Along the top and bottom of a fan tray, a metal wall must join the radio screen behind the tray to the bare cut edge of the cabinet. Datum: screen's front face z 0, fan axis x = y = 0; +z to the room; mm. For the top one:

- Cut edge: y 146; whatever the sheet, it covers z 28.3.
- Screen: spot welded, located by 2.5 pins at (±60, 137.5).
- Snap latches: 10 wide, at x ±84, ±100, ±116 and ±132. They stand outside y 144.8 above z 16 and must move freely.
- Centring ribs: 1.6 wide, at x 0, ±32 and ±64, standing out above z 24.
- Side walls: similar metal with its inside at x ±144.7, and feet on the screen from x ±133.8 outward. Close the corners.

Openings: about 12 at most. The tray can sit 0.3 off centre. Damp air. 20,000 a year.

Contact has to survive a tray that sits off centre, so the edge is met by sprung fingers. Their crests stand 1 mm beyond the cut edge, which leaves 0.7 mm of preload at the worst offset. Bare 301 spring steel, 0.15 mm thick, conducts without plating and is passivated.

The strip is stamped in a progressive die. An 11 mm foot lies on the screen, a web rises from it, and slits of 2.5 mm at 8 mm pitch part the fingers. The centring ribs pass through these slits. Bends have an inside radius of 0.9 mm, six thicknesses.

Eight notches 12 mm wide start at z 15.5 and give each latch 1 mm a side. A narrow finger remains between neighbouring notches, so the openings do not join up.

At each end an 8 mm ear turns the corner and lies against the side wall's metal for welding. The foot is cut away there to clear the other feet.

The model, in FreeCAD:

```python
"""End contact strip."""

import FreeCAD as App
import Part
from FreeCAD import Vector
from math import radians, tan

front = 320
cutout = 292  # trade cut-out for 320 mm filter fans
tray_d = 30
wing_x = 84
tongue_w = 10
tongue_pitch = 16
knee_z = -14
tongue_gaps = (2.1, 2.9, 3.7, 4.5)  # one for each latch on a side; only their number counts here
tongue_xs = [wing_x + k * tongue_pitch for k in range(len(tongue_gaps))]
jig_d = 2.5
jig_pitch = 120
jig_y = 137.5
strip_t, strip_r, strip_foot, web_y = 0.15, 0.9, 11, 144.8
fingers, finger_pitch, finger_slit, slit_z = 36, 8, 2.5, 23  # slit_z: bottom of the slits
finger_lean, tail_l, tail_lean = 20, 1.6, 25
crest_y, crest_z = cutout / 2 + 1, tray_d - 1.7  # the crests stand 1 proud of the cut-out
strip_l, end_foot = fingers * finger_pitch - finger_slit, 2 * (web_y - strip_foot) - 1
notch_w, notch_z = tongue_w + 2, tray_d + knee_z - 0.5  # only the tongues' heads come through the end strips
ear_l, ear_z = 8, (1.5, 21)  # ears close the corners


def slope(angle):
    return tan(radians(angle))


def strip_line():
    """Corners of a contact strip's middle line: foot, web, finger, tail."""
    crest = Vector(0, crest_y, crest_z)
    knee = Vector(0, web_y, crest_z - (crest_y - web_y) / slope(finger_lean))
    tail = App.Rotation(Vector(1, 0, 0), tail_lean).multVec(Vector(0, 0, tail_l))
    return [Vector(0, web_y - strip_foot, strip_t / 2), Vector(0, web_y, strip_t / 2), knee, crest, crest + tail]


def strip_face(points, normal):
    """Section of the sheet along a middle line, with its bends rounded."""
    radius = strip_r + strip_t / 2
    dirs = [(b - a).normalize() for a, b in zip(points, points[1:])]
    lefts = [normal.cross(d) for d in dirs]
    sides, starts, ends = [], [], []
    for side in (-strip_t / 2, strip_t / 2):
        edges = []
        start = points[0] + lefts[0] * side
        starts.append(start)
        for i, corner in enumerate(points[1:-1]):
            d1, d2, n1, n2 = dirs[i], dirs[i + 1], lefts[i], lefts[i + 1]
            turn = radius if d2.dot(n1) > 0 else -radius
            centre = corner - d1 * (radius * tan(d1.getAngle(d2) / 2)) + n1 * turn
            a, m, b = [centre + n * (side - turn) for n in (n1, (n1 + n2).normalize(), n2)]
            edges += [Part.LineSegment(start, a).toShape(), Part.Arc(a, m, b).toShape()]
            start = b
        end = points[-1] + lefts[-1] * side
        ends.append(end)
        edges.append(Part.LineSegment(start, end).toShape())
        sides.append(edges)
    foot_end = Part.LineSegment(starts[1], starts[0]).toShape()
    tail_end = Part.LineSegment(ends[0], ends[1]).toShape()
    return Part.Face(Part.Wire(sides[0] + [tail_end] + sides[1][::-1] + [foot_end]))


def finger_slits():
    return [(k - fingers / 2) * finger_pitch for k in range(1, fingers)]


def make_slit(x):
    """Round at the bottom, open at the top."""
    r = finger_slit / 2
    a, b = Vector(x - r, 0, slit_z + r), Vector(x + r, 0, slit_z + r)
    arc = Part.Arc(a, Vector(x, 0, slit_z), b).toShape()
    sides = Part.makePolygon([b, Vector(x + r, 0, tray_d), Vector(x - r, 0, tray_d), a])
    return Part.Face(Part.Wire([arc] + sides.Edges)).extrude(Vector(0, front, 0))


def make_side_strip():
    """Drawn free: the cabinet's cut edge presses the fingers in."""
    section = strip_face(strip_line(), Vector(1, 0, 0))
    strip = section.translated(Vector(-strip_l / 2, 0, 0)).extrude(Vector(strip_l, 0, 0))
    slits = [make_slit(x) for x in finger_slits()]
    holes = [Part.makeCylinder(jig_d / 2, 2, Vector(side * jig_pitch / 2, jig_y, -1)) for side in (-1, 1)]
    return strip.cut(slits + holes)


# Notches for the tongues' heads, and for the feet of the side strips
notches = [
    Part.makeBox(notch_w, front, tray_d, Vector(side * x - notch_w / 2, 0, notch_z))
    for x in tongue_xs
    for side in (-1, 1)
]
notches += [
    Part.makeBox(2 * strip_foot, front, 2 * ear_z[0], Vector(x - strip_foot, 0, -ear_z[0]))
    for x in (-end_foot / 2 - strip_foot, end_foot / 2 + strip_foot)
]
strip = make_side_strip().cut(notches)

# Ears, which lie inside the side strips
x = web_y - strip_t
ear_line = [
    Vector(strip_l / 2 - 1, web_y, ear_z[0]),
    Vector(x, web_y, ear_z[0]),
    Vector(x, web_y - ear_l, ear_z[0]),
]
ear = strip_face(ear_line, Vector(0, 0, 1)).extrude(Vector(0, 0, ear_z[1] - ear_z[0]))

result = strip.fuse([ear, ear.mirror(Vector(0, 0, 0), Vector(1, 0, 0))]).removeSplitter()
Part.show(result)
```
